- The part passes the handle's torque from a zinc bell to the brass spindle of a shower stop valve.
- Spindle: Ø8 spline with 20 teeth, root Ø7, 11.5 mm long. The bell is pushed on and pulled off by hand.
- Bell: a round Ø12 seat, 10 mm deep. The spindle's end comes level with the seat's floor.
- Beyond that floor a loose washer, Ø10 × 1, lies in a Ø10.2 pocket. It must not fall out when the handle is off.
- Torque: 5 N m either way when the user forces the valve against its stop.
- Damp, not under pressure.
- 12,000 a year, fitted for good at the factory.

Twenty fine teeth need a true, parallel form, so the insert is turned from brass CW617N bar and broached right through. Its grooves run from 3.7 to 4.05 mm radius.

It is 10 mm long and fills the seat. A 0.6 mm countersink guides the spindle in and leaves over 9 mm of spline engaged. At 5 N m the teeth carry 5,000/3.85 = 1,300 N on about 20 × 0.3 × 9 = 54 mm², or 24 MPa.

The outside is knurled lengthwise and 12.04 mm across, 0.04 mm over the seat, so it keys itself into the softer zinc as it is pressed home. The shear there is under 3 MPa. A long, shallow chamfer, 1 by 0.3 mm, starts it straight. About 2 mm of wall remains outside the grooves, and the end face covers the washer's edge and holds it captive.

CAD program (CadQuery, mm):

```python
"""Spline insert."""

import math

import cadquery as cq

EASE = 0.3
POCKET_LEAD = 1
SPLINE_D = 8
SPLINE_TEETH = 20
INSERT_D = 12
INSERT_L = 10
INSERT_TIGHT = 0.04
SPLINE_GROOVE = ((3.7, 1.2), (4.05, 4.3), (4.05, 13.7), (3.7, 16.8))  # radius and angle of one groove's corners
SPLINE_HOLE = [
    (r * math.cos(math.radians(angle + k * 360 / SPLINE_TEETH)), r * math.sin(math.radians(angle + k * 360 / SPLINE_TEETH)))
    for k in range(SPLINE_TEETH)
    for r, angle in SPLINE_GROOVE
]

# knurled lengthwise, so that it keys itself into the bell
radius = (INSERT_D + INSERT_TIGHT) / 2
insert = (
    cq.Workplane("XZ")
    .polyline([(0, 0), (radius, 0), (radius, INSERT_L - POCKET_LEAD), (radius - EASE, INSERT_L), (0, INSERT_L)])
    .close()
    .revolve(360, (0, 0), (0, 1))
)

# fits the headwork's 8 mm spline of 20 teeth
spline = cq.Workplane("XY").polyline(SPLINE_HOLE).close().extrude(INSERT_L)

lead = (
    cq.Workplane("XZ")
    .polyline([(0, 0), (SPLINE_D / 2 + EASE, 0), (SPLINE_D / 2 + EASE - POCKET_LEAD, POCKET_LEAD), (0, POCKET_LEAD)])
    .close()
    .revolve(360, (0, 0), (0, 1))
)

result = insert.cut(spline).cut(lead)
```
